- Job: closes the top of the hook that holds a curtain opener on its rod, and is the face people see from above. It carries no rod load.
- Datum, in mm: the ridge of the V in which the hook's rollers touch the rod, x along the rod, y rearward, z up. Two legs fall from it at 28°; "up" is square to a leg.
- Hook frame: walls 22.4 apart inside, rim at 17 up. The leg ends are half circles centred 26.5 along. The ridge is rounded about a point 11.3 below the datum.
- Frame holes: 2 mm, at x ±9.2, y ±28.2, from seats at z 1 down to z −3.2.
- Frame seats at z 7, x ±7.2, y 0: two 2 mm screws come from below, with tips at z 12.6.
- Metal arm inside: 5.4 wide, its top at 21.4 up, along the rear leg to the ridge.
- Indoors; no fastener may show.
- 200,000 a year.

With the screws coming from below, the outside has no holes. The cap is moulded in ABS, parted where the dome meets its edge.

Its section is an arc of 12.9 mm radius with a 1 mm wall, carried over the ridge and round both ends. The top stands 23 mm up. That leaves 0.6 mm over the middle of the arm and about 0.3 mm over its edges. The lower edge drops inside the frame's rim with 0.15 mm of play at each side, which hides the joint.

Two 4 mm posts stand on the frame's seats and take 5.6 mm of screw, about 4 mm of it full thread. They pull the middle down. Four pegs, 2.08 mm across with tapered tips, press into the frame and hold the ends.

Solid posts would show as sink marks in the face people see. Solid peg posts would be 3.2 mm thick where they meet the 1 mm wall, and a texture can't hide the sinking over a post three times as thick as the wall. So the peg posts and their pegs are crosses of two ribs, 0.6 mm thick at the dome and 0.4 mm at the tips. The screw holes are 10.6 mm deep; with 9.4 mm the screw posts would be solid for their last 2 mm and 4.2 mm thick. The holes end flat under the sloping dome, which leaves 1 mm of wall at their outer edge and 2 mm at their inner one. Round the holes the screw posts are 1.4 mm thick, so the dome also has a matt spark texture of about Ra 3 µm to hide what sinking remains. Its steepest place, at the leg ends, has 3° of draft for that. The first mouldings must show whether the texture is enough.

The model, in CadQuery, without the texture:

```python
"""Domed cap."""

import math
import cadquery as cq

FRONT, REAR = -1, 1
SIDES = (1, -1)
DRAFT = 0.6
PRESS = 0.08  # interference of moulded pegs and plugs
PILOT_D = 1.6
PEG_D = 2
HOOK_W = 26
SLOPE = 28
LEG, BEND = 26.5, 10  # along to the centre of the round end; depth of the bend's centre under the datum, square to a leg
FLOOR_UP = 7.5
DOME_UP = 23
DOME_R, CAP_WALL, CAP_UP, HOOK_WALL = 12.9, 1, 15.8, 1.8
HOOK_PEGS = [(s * 9.2, w * 28.2) for w in (FRONT, REAR) for s in SIDES]
HOOK_BOSS_TOP = 1
PEG_WEB_TOP = -3.2
PEG_RIB = 0.4  # thickness of the pegs' ribs at the tips; the draft makes it 0.6 at the dome
CAP_SCREWS = [(s * 7.2, 0) for s in SIDES]
CAP_POST_Z = 7


def tan(degrees):
    return math.tan(math.radians(degrees))


def rounds(z, places, d, length, taper):
    """Bosses, pegs or holes that start at height z; they narrow by taper."""
    height = abs(length)
    cone = cq.Solid.makeCone(
        d / 2,
        d / 2 - height * tan(taper),
        height,
        cq.Vector(0, 0, 0),
        cq.Vector(0, 0, math.copysign(1, length)),
    )
    return cq.Workplane(
        obj=cq.Compound.makeCompound([cone.moved(cq.Location((x, y, z))) for x, y in places])
    )


def pilots(z, places, depth):
    """Drafted pilot holes for the thread-forming screws."""
    return rounds(z, places, PILOT_D + depth * tan(DRAFT), depth, DRAFT)


def on_leg(along, up):
    """(y, z) of a point on the hook's rear leg."""
    sin, cos = math.sin(math.radians(SLOPE)), math.cos(math.radians(SLOPE))
    return along * cos + up * sin, up * cos - along * sin


def leg_plane(along):
    """The plane across the rear leg; it looks down the leg, and its y is up."""
    return cq.Plane(origin=(0, *on_leg(along, 0)), xDir=(-1, 0, 0), normal=(0, *on_leg(1, 0)))


def dome(inset, bottom, half=False):
    """The cap's section or half of it, solid, from bottom up."""
    side = HOOK_W / 2 - HOOK_WALL - 0.15
    left = 0 if half else -side
    return (
        cq.Sketch()
        .push([(0, DOME_UP - DOME_R)])
        .circle(DOME_R - inset)
        .reset()
        .push([((left + side) / 2, (bottom + DOME_UP + 1) / 2)])
        .rect(side - left, DOME_UP + 1 - bottom, mode="i")
        .reset()
    )


def bent(inset, bottom):
    """The solid dome, carried over the hook's ridge, down both legs and round their ends."""
    start = BEND * tan(SLOPE)
    leg = cq.Workplane(leg_plane(start)).placeSketch(dome(inset, bottom)).extrude(LEG - start)
    end = (
        cq.Workplane(leg_plane(LEG))
        .placeSketch(dome(inset, bottom, half=True))
        .revolve(180, (0, 0), (0, -1))
    )
    ridge = (
        cq.Workplane(leg_plane(start))
        .placeSketch(dome(inset, bottom))
        .revolve(2 * SLOPE, (0, -BEND), (-1, -BEND))
    )
    rear = leg.union(end)
    return ridge.union(rear).union(rear.mirror("XZ"))


def hook_pegs(start, length, taper):
    """Four pegs with lead-in tips, from z = start."""
    tip, d = math.copysign(0.5, length), PEG_D + PRESS
    shanks = rounds(start, HOOK_PEGS, d, length - tip, taper)
    tips = rounds(start + length - tip, HOOK_PEGS, d - 2 * abs(length - tip) * tan(taper), tip, 30)
    return shanks.union(tips)


# Posts, pegs and screw bosses
posts = (
    rounds(CAP_POST_Z, CAP_SCREWS, 4, 16, -DRAFT)
    .union(rounds(HOOK_BOSS_TOP, HOOK_PEGS, 3.1, 10, -DRAFT))
    .intersect(bent(0.4, FLOOR_UP))
    .union(hook_pegs(HOOK_BOSS_TOP, PEG_WEB_TOP + 0.2 - HOOK_BOSS_TOP, DRAFT))
)
# Pockets that leave each peg and its post as a cross of two ribs, too thin to sink the dome
pockets = (
    cq.Workplane("XY", origin=(0, 0, PEG_WEB_TOP))
    .pushPoints(
        [
            (x + s * (3 + PEG_RIB) / 2, y + w * (3 + PEG_RIB) / 2)
            for x, y in HOOK_PEGS
            for s in SIDES
            for w in SIDES
        ]
    )
    .rect(3, 3)
    .extrude(14, taper=DRAFT)
)
posts = posts.cut(pockets)

cap = (
    bent(0, CAP_UP)  # the mould gives its outside a matt spark texture
    .cut(bent(CAP_WALL, FLOOR_UP))
    .union(posts)
    .cut(pilots(CAP_POST_Z, CAP_SCREWS, 10.6))  # deeper than the screws need, to core the posts up to the dome
)

result = cap
```
